Where a robot's forearm rolls against its elbow, the steel outer ring of a gear unit lies bare. It needs a coloured trim ring that closes the gap to the eye and turns with the forearm.

- The steel ring measures 89.96 mm across. Distances along the axis are from its front face.
- The forearm's rim ends at 3 mm; it turns with the steel ring.
- The elbow housing begins at 17 mm and doesn't turn. The ring must not touch it.
- The neighbouring housings are about 95 and 100 mm across.
- No screw holes can be made in the steel ring.
- The joint may run 40 K above the workshop's temperature, and the trim must not slip.
- It carries no load. 800 a year, dry indoor air.

With no holes allowed, the ring has to hold itself, so I shrink it on. It is turned from 6061-T6 tube and anodised blue, with the bore masked so that the coating doesn't change the fit.

The bore is 89.89, which is 0.07 tight. Aluminium grows faster than steel by about 12e-6 per kelvin, so 40 K of warmth takes away 90 × 12e-6 × 40 = 0.043 and leaves 0.027 of grip. The bore must therefore be turned to 89.89 +0/−0.02: an ordinary H7 tolerance could open it by 0.035 and lose that grip. Stretched cold, the ring carries roughly 69,000 × 0.07 / 90 = 54 MPa, and 69 MPa with the smallest bore, far below its yield. Heating it by 100 K opens it 0.2, enough to slip it on by hand.

It is 13 wide: seated against the forearm's rim at 3, it ends at 16 and leaves 1 mm to the elbow. The outside is 100, level with the elbow, with 1 mm chamfers. Both ends of the bore have 0.5 lead-ins.

The model, in CadQuery:

```python
"""Blue ring."""

import cadquery as cq

LEAD = 0.5  # lead-in chamfer of seats and spigots
PLAY = 0.04  # comes off every pilot that is put in by hand

REDUCER_4_OUTER = 90
BLUE_OUTER, BLUE_WIDTH = 100, 13
TUBE_REAR = 3
BLUE_BORE = REDUCER_4_OUTER - PLAY - 0.07  # shrunk on the steel ring

result = (
    cq.Workplane("XY", origin=(0, 0, TUBE_REAR))
    .circle(BLUE_OUTER / 2)
    .circle(BLUE_BORE / 2)
    .extrude(BLUE_WIDTH)
    .edges(cq.selectors.RadiusNthSelector(-1))
    .chamfer(1)
    .edges(cq.selectors.RadiusNthSelector(0))
    .chamfer(LEAD)
)
```
